- Covers the chain wheel of a blind drive. The owner takes it off by hand to lay in the chain, and it must not fall off in use.
- Datum: the drive's lower end for heights, its wall face for depths, its middle for widths; mm.
- It completes a capsule body about 50 wide, 38 deep, top at height 199. The seam crosses the front at height 138.6 and rises 25° toward the wall, down to a flat deck at depth 24.
- On the deck stand four hooks at heights 157 and 180.5, each 5 long. They open outward, outer faces of their stems 19.9 and tips 21.3 from the middle, undersides 1.5 (lower pair) and 1.75 (upper pair) above the deck.
- Below the seam the body's front wall is 2 thick. Inside it is a notch 1 deep, its upper flank sloping from height 124.3 at the mouth to 123.6 at the floor, reached through a window 11 wide behind the seam.
- Two chain strands, beads up to 4.5, leave through the top at depth 24, 15.3 either side.
- The chain wheel, 33.2 across, turns about height 170; the head of its screw reaches depth 32.9.
- 50,000 a year; indoors.

Hooks that open outward suggest a cap that slides: two rails inside its side walls run under them from above. The rails thicken upward by 0.6°, so the play shrinks to 0.15 mm on each face, 0.3 mm in all, only at the end of the stroke. Their lower ends are bevelled over 4.5 mm, which lets a cap started askew find the hooks.

A tongue 10 mm wide and 1.6 mm thick reaches under the body's front wall and snaps into the notch. Its barb must dip 0.95 mm over a free length of about 15.9 mm, so the strain is 1.5 × 1.6 × 0.95 / 15.9² = 0.9%, which ABS stands. The barb's upper face is a ramp, so that a push on the thumb mark releases it. Bending the tongue takes 2200 × 10 × 1.6³ × 0.95 / (4 × 15.9³) = 5.3 N. A ramp as steep as the notch's flank, 1.05 mm over 0.7 mm, would need a push of 5.3 × (1.5 + 0.3) / (1 − 1.5 × 0.3) = 17 N at a friction of 0.3, and from 0.67 the barb would lock; ABS on ABS can reach 0.6. The ramp is therefore 1.5 mm long, and the push is 5.3 × (0.7 + 0.3) / (1 − 0.7 × 0.3) = 7 N at 0.3 and 12 N at 0.6. It rides on the edge of the notch's mouth, so the barb's crest lies 0.7 mm below the flank's lower end and the notch serves as it is. The force is to be tested.

The cap is moulded in ABS with a 2 mm skin. Two slides form the space over the rails and leave through the open lower end, so the inside widens by 0.8° that way and the side walls thin to 1.5 mm at the seam. The chain holes are half in the cap's edge, so the strands need no threading.

The part in build123d (millimetres):

```python
"""Cap, drawn lying on its back: X across from the middle, Y the height, Z the depth from the wall face."""

import functools
import math
from build123d import *

LENGTH, WIDTH, DEPTH = 209, 52, 38
WALL, DRAFT = 2, 2
BODY_MID, BODY_HALF = 105.7, 93.3
END_RATIO = 0.67  # height of the elliptical ends over the half width
CORNER, CORNER_FROM, CORNER_POWER = 17, 21, 2.4  # front corners: width, the depth at which they begin, fullness
DOME, DOME_FROM = 14.5, 18
PLATE = 2
MARK_D, MARK_Y, MARK_DEEP, MARK_CROWN = 10.5, 146.7, 0.4, (8, 0.3)
SEAM_Y, SEAM_ANGLE, SEAM_R, SEAM_GAP = 138.6, 25, 5, 0.15
CHAIN_Z = 24
CHAIN_HOLE, CHAIN_HOLE_X, CHAIN_HOLE_Z, CHAIN_HOLE_FROM = (8, 7.2), 16.3, 24.5, 186.5
DECK_Z = CHAIN_Z
RAIL_X, RAIL_FROM, RAIL_T, RAIL_DRAFT, RAIL_LEAD = 20.2, 149, 1.1, 0.6, (2, 4.5)  # lead-in: across, along
CAP_TAPER = 0.8
CATCH_W, CATCH_T, CATCH_Z, CATCH_TIP, CATCH_ROOT = 10, 1.6, 35.9, 120, 146
BARB = 1.05
BARB_Y = 122.9  # the ramp meets the edge of the notch's mouth, at 124.3
BARB_RAMP = 1.5  # longer than the notch's flank, so that a thumb releases the barb
ROOF = DEPTH - WALL
UP = (Align.CENTER, Align.CENTER, Align.MIN)


def tan(degrees):
    return math.tan(math.radians(degrees))


def level(z):
    return Plane.XY.offset(z)


def across(y):
    """A plane square to the height, whose own y is the depth; it looks downward."""
    return Plane.XZ.offset(-y)


def fall(z, start, end, power):
    """How much of a rounded edge has fallen away at depth z, from 0 at start to 1 at end."""
    return 1 - (1 - min(max((z - start) / (end - start), 0), 1) ** power) ** (1 / power)


def outline(z, half, tip, flare=0):
    """The body's outline at depth z: straight sides and elliptical ends. flare widens the lower end."""
    straight = tip - END_RATIO * half
    with BuildSketch(level(z)) as sketch:
        with BuildLine():
            top = EllipticalCenterArc((0, BODY_MID + straight), half, END_RATIO * half, start_angle=0, arc_size=180)
            bottom = EllipticalCenterArc((0, BODY_MID - straight), half + flare, END_RATIO * half, start_angle=180, arc_size=180)
            Line(top @ 1, bottom @ 0)
            Line(bottom @ 1, top @ 0)
        make_face()
    return sketch.sketch


@functools.cache
def skin(inset=0, taper=0):
    """The capsule in front of the base plate, or what lies inset inside it; taper opens its sides downward."""
    front = DEPTH - inset
    depths = [PLATE - inset / 2, 4, 7, 12, 17] + [CORNER_FROM + (front - CORNER_FROM) * u for u in (0, 0.24, 0.44, 0.62, 0.77, 0.88, 0.955, 0.99, 1)]
    sections = []
    for z in depths:
        lean = inset + (z - PLATE) * tan(DRAFT)
        half = WIDTH / 2 - lean - (CORNER - inset) * fall(z, CORNER_FROM, front, CORNER_POWER)
        tip = BODY_HALF - lean - (DOME - inset) * fall(z, DOME_FROM, front, 2)
        sections.append(outline(z, half, tip, 2 * (tip - END_RATIO * half) * tan(taper)))
    with BuildPart() as body:
        loft(sections)
    return body.part


def side_profile(points, x0, x1):
    """A prism through (height, depth) points, from x0 to x1."""
    with BuildPart() as part:
        with BuildSketch(Plane.YZ.offset(x0)):
            with BuildLine():
                Polyline(*points, close=True)
            make_face()
        extrude(amount=x1 - x0, dir=(1, 0, 0))
    return part.part


def cap_zone(grow=0):
    """All that lies on the cap's side of the seam, and grow more."""
    y = lambda z: SEAM_Y + (DEPTH - z) * tan(SEAM_ANGLE) - grow / math.cos(math.radians(SEAM_ANGLE))
    low, high, top = DECK_Z - grow, 2 * DEPTH, LENGTH + WIDTH
    with BuildPart() as zone:
        with BuildSketch(Plane.YZ) as side:
            Polygon((y(low), low), (top, low), (top, high), (y(high), high), align=None)
            fillet(side.vertices().group_by(Axis.Y)[0].sort_by(Axis.X)[0], SEAM_R + grow)
        extrude(amount=2 * WIDTH, both=True)
    return zone.part


def chain_holes():
    """Half in the shell and half in the cap, so that an endless chain can be laid in."""
    with BuildPart() as holes:
        with BuildSketch(across(CHAIN_HOLE_FROM)):
            with Locations((-CHAIN_HOLE_X, CHAIN_HOLE_Z), (CHAIN_HOLE_X, CHAIN_HOLE_Z)):
                SlotOverall(*CHAIN_HOLE, rotation=90)
        extrude(amount=-20)
    return holes.part


def rail_top(y):
    """Depth of the face of the cap's rails, which thicken upward and draw in under the hooks."""
    return DECK_Z + SEAM_GAP + RAIL_T + (y - RAIL_FROM) * tan(RAIL_DRAFT)


def catch_tongue():
    """The cap's snap: a thumb on the mark pushes the cap up, with about 7 N at a friction of 0.3, and the barb's ramp bends the tongue in by 0.95."""
    back = CATCH_Z - CATCH_T
    points = [(CATCH_TIP, back + 0.4), (BARB_Y, back), (CATCH_ROOT - 3, back), (CATCH_ROOT, ROOF + 0.1), (CATCH_ROOT, ROOF + 1), (SEAM_Y + 0.25, ROOF + 1), (SEAM_Y + 0.15, CATCH_Z),
              (BARB_Y + BARB_RAMP, CATCH_Z), (BARB_Y, CATCH_Z + BARB), (BARB_Y - 0.8, CATCH_Z + BARB), (CATCH_TIP, CATCH_Z - 0.3)]
    return side_profile(points, -CATCH_W / 2, CATCH_W / 2)


def cap_rails():
    """Their ends are bevelled in depth and sideways, so that a cap started 1.5 aside finds the hooks."""
    wide, long = RAIL_LEAD
    with BuildPart() as rails:
        add(side_profile([(RAIL_FROM - 1, DECK_Z - 1), (LENGTH, DECK_Z - 1), (LENGTH, rail_top(LENGTH)), (RAIL_FROM + 1, rail_top(RAIL_FROM + 1)), (RAIL_FROM - 0.5, DECK_Z + 0.7)], RAIL_X, WIDTH))
        with BuildSketch(level(DECK_Z)):
            Polygon((RAIL_X, RAIL_FROM - 1), (RAIL_X + wide, RAIL_FROM - 1), (RAIL_X, RAIL_FROM - 1 + long), align=None)
        extrude(amount=2 * RAIL_T, both=True, mode=Mode.SUBTRACT)
        mirror(about=Plane.YZ)
    return rails.part


with BuildPart() as room:
    add(skin(WALL, CAP_TAPER))
    add(cap_rails(), mode=Mode.SUBTRACT)
with BuildPart() as cap:
    add(skin())
    add(cap_zone(-SEAM_GAP), mode=Mode.INTERSECT)
    add(room, mode=Mode.SUBTRACT)
    add(chain_holes(), mode=Mode.SUBTRACT)
    # The edge is filled out square over the catch
    add(side_profile([(SEAM_Y + 0.2, CATCH_Z - 0.5), (SEAM_Y + 3, CATCH_Z - 0.5), (SEAM_Y + 3, DEPTH - 0.2), (SEAM_Y + 0.27, DEPTH - 0.2)], -CATCH_W / 2, CATCH_W / 2))
    add(catch_tongue())
    # Thumb mark, with a crowned floor
    with Locations((0, MARK_Y, DEPTH - MARK_DEEP)):
        Cone(MARK_D / 2 - 2 * MARK_DEEP, MARK_D / 2 + 2 * MARK_DEEP, 2 * MARK_DEEP, align=UP, mode=Mode.SUBTRACT)
    with BuildSketch(Plane(origin=(0, MARK_Y, DEPTH - MARK_DEEP), x_dir=(1, 0, 0), z_dir=(0, -1, 0))):
        with BuildLine():
            crown = TangentArc((0, MARK_CROWN[1]), (MARK_CROWN[0] / 2, 0), tangent=(1, 0))
            Polyline(crown @ 1, (0, 0), crown @ 0)
        make_face()
    revolve(axis=Axis((0, MARK_Y, 0), (0, 0, 1)))

result = cap.part
```
